Three AA cells lie in a triangle in a plastic tray. At two corners this contact joins one cell's plus end to the next one's minus end.

Datum: the triangle's centre, x toward the corner, z from the desk.
- Cell axes are at z = 10 and meet at 60 degrees.
- Plus side: flat wall behind the contact at x = 35.0, y = −5.9, facing back along a cell that runs at +30 degrees.
- Minus side: the same at x = 36.5, y = 5.0, for a cell at −30 degrees. A coil spring, 4.8 mm outside, is soldered on here and presses with up to 6.3 N.
- Slots in front of the walls are 6.5 mm wide at the bottom, narrow to 6.26 mm near the top, and are open there, z = 14.5. The walls' top edges are cut away, 0.5 mm down and 0.55 mm back, to leave room for a bend. The cover below is at z = 2.5.
- A 1.6 mm plastic pin stands 2.6 mm behind each wall face.
- The housing's wall, round the tray, is 41.4 mm from the centre at z = 15.
- Current: 0.35 A at most.
- 200,000 a year.

The spring takes up the cells' tolerance, so the contact itself can be rigid and need not be spring metal. I stamp it from 0.4 mm soft steel strip, which bends sharply without cracking, and nickel plate it so that it doesn't rust and takes solder.

A flat plate lies on top of the tray at z = 14.5 and spans the corner. Two legs, 6 mm wide, bend down from it with a 0.4 mm inside radius, turned 60 degrees to each other so that each faces its cell squarely. They lie flat against the walls, which take the springs' push. The legs end at z = 2.8, just clear of the cover.

Two 1.7 mm holes drop over the pins, which fix the plate once their ends are melted down.

The part in OpenSCAD (millimetres):

```openscad
// Bridge. Joins two cells at a corner. z = 0 is the plate's underside, 14.5 above the desk.

$fn = 96;
eps = 0.01;

CELL_R = 22.6;
CELL_PLUS = 26.95;
// the two sides of a corner
PLUS = -1;
MINUS = 1;
CONTACT_T = 0.4;
CONTACT_W = 6;
CONTACT_BEND_R = 0.4;
CONTACT_LEG = 11.3;
CONTACT_END = 4.6;
STAKE_X = 2.6;
STAKE_HOLE = 1.7;

function contact_back(side) = side == PLUS ? CELL_PLUS + CONTACT_T : 29.1;

// A point s along a cell and out from the centre, in the frame of the corner where two cells meet (x along its middle).
function corner(s, out, side = 1) =
    [s * cos(30) + out / 2, side * (out * cos(30) - s / 2)];

function arc(centre, r, from, to, steps = 24) =
    [for (i = [0:steps]) let (a = from + (to - from) * i / steps)
        centre + r * [cos(a), sin(a)]];

// In a corner's frame: on top of the wall behind a contact's leg, with x along the cell and away from it.
module contact_seat(side) {
    translate(corner(contact_back(side), CELL_R, side))
        rotate(-30 * side)
            children();
}

// Bends down from its plate, and lies against the wall at x = 0.
module contact_leg() {
    centre = [CONTACT_BEND_R, -CONTACT_BEND_R];
    bottom = -CONTACT_BEND_R - CONTACT_LEG;
    rotate([90, 0, 0])
        linear_extrude(CONTACT_W, center = true)
            polygon(concat(
                arc(centre, CONTACT_BEND_R + CONTACT_T, 90, 180),
                [[-CONTACT_T, bottom], [0, bottom]],
                arc(centre, CONTACT_BEND_R, 180, 90),
                [[CONTACT_BEND_R + eps, 0], [CONTACT_BEND_R + eps, CONTACT_T]]
            ));
}

module bridge_plate() {
    near = CELL_R - CONTACT_W / 2;
    far = CELL_R + CONTACT_W / 2;
    half = [
        [CONTACT_BEND_R + 1, near],
        [CONTACT_BEND_R, near],
        [CONTACT_BEND_R, far],
        [STAKE_X, far],
        [CONTACT_END, CELL_R + 0.8]
    ];
    last = len(half) - 1;
    linear_extrude(CONTACT_T)
        polygon([
            for (side = [PLUS, MINUS], i = [0:last])
                let (p = half[side == PLUS ? i : last - i])
                    corner(contact_back(side) + p[0], p[1], side)
        ]);
}

module bridge() {
    difference() {
        union() {
            bridge_plate();
            for (side = [PLUS, MINUS])
                contact_seat(side) contact_leg();
        }
        for (side = [PLUS, MINUS])
            contact_seat(side)
                translate([STAKE_X, 0, -eps])
                    cylinder(d = STAKE_HOLE, h = CONTACT_T + 2 * eps);
    }
}

bridge();
```
